After a press gauge has been filled with silicone oil through an 8 mm hole in its 0.76 mm sheet back wall, this part closes the hole from outside, and it is also the safety outlet if the pressure tube inside bursts. It must stay tight against hosing and against about 0.3 bar from inside when the gauge is hot, yet blow out backwards, away from the operator, at about 1 bar. The hole lies in the air space above the oil, and the nearest neighbour on the outside, a flat plate, begins 6.8 mm from the hole's centre. Yearly need is 20,000, for use at -20 to +60 °C.

Holding and letting go lie close together: on the hole's 50 mm², 0.3 bar pushes with 1.5 N and 1 bar with 5 N. A thread or a hooked barb would hold far too well, so I use a rubber button whose bead is ramped on both sides.

The bead is 9.2 mm across and stands 0.6 mm proud of the hole all round. The plug is hollow from the inner end, so the bead can fold inwards as it slides out. The release pressure has to be tested.

The neck is 8.4 mm, squeezed 0.2 mm a side by the hole. It is 0.1 mm shorter than the wall is thick, so the bead's ramp draws the head down on the sheet. The 12 mm head covers 2 mm round the hole and clears the plate beside it. The inner end narrows to 7.6 mm to find the hole.

Nitrile rubber stands the silicone oil. It is compression moulded, and the bead, only 0.4 mm over the neck, strips out of a simple mould.

CAD program (FreeCAD, mm):

```python
"""Fill plug. Buttons into the back wall; its bead is ramped both ways, so that it blows out at about 1 bar if the tube bursts."""

import math

import FreeCAD as App
import Part
from FreeCAD import Vector

CASE_T = 0.76
PLUG_HOLE = 8
PLUG_HEAD_D = 12
PLUG_HEAD_H = 1.5
PLUG_GRIP, PLUG_BEAD, PLUG_L, PLUG_WALL = 0.2, 0.4, 3, 1.2


def rounded(*corners):
    """Returns the face of a polygon of corners (x, z) or (x, z, radius) on the XZ plane."""
    points = [Vector(c[0], 0, c[1]) for c in corners]
    arcs = []
    for i, corner in enumerate(corners):
        p = points[i]
        if len(corner) == 3:
            radius = corner[2]
            before = (points[i - 1] - p).normalize()
            after = (points[(i + 1) % len(points)] - p).normalize()
            half = before.getAngle(after) / 2
            start = p + before * (radius / math.tan(half))
            end = p + after * (radius / math.tan(half))
            middle = p + (before + after).normalize() * (radius / math.sin(half) - radius)
            arcs.append((start, middle, end))
        else:
            arcs.append((p,))
    edges = []
    for i, arc in enumerate(arcs):
        edges.append(Part.makeLine(arcs[i - 1][-1], arc[0]))
        if len(arc) == 3:
            edges.append(Part.Arc(*arc).toShape())
    return Part.Face(Part.Wire(edges))


neck, waist = PLUG_HOLE / 2 + PLUG_GRIP, CASE_T - 0.1
bead, hollow = neck + PLUG_BEAD, neck - PLUG_WALL
profile = rounded((0, -PLUG_HEAD_H), (PLUG_HEAD_D / 2, -PLUG_HEAD_H, 1), (PLUG_HEAD_D / 2, 0), (neck, 0), (neck, waist),
                  (bead, waist + 1.5 * PLUG_BEAD), (bead, waist + 2.5 * PLUG_BEAD), (neck - PLUG_BEAD, PLUG_L), (hollow, PLUG_L), (hollow - 0.2, 0, 0.6), (0, 0))
plug = profile.revolve(Vector(0, 0, 0), Vector(0, 0, 1), 360)

result = plug
Part.show(result)
```
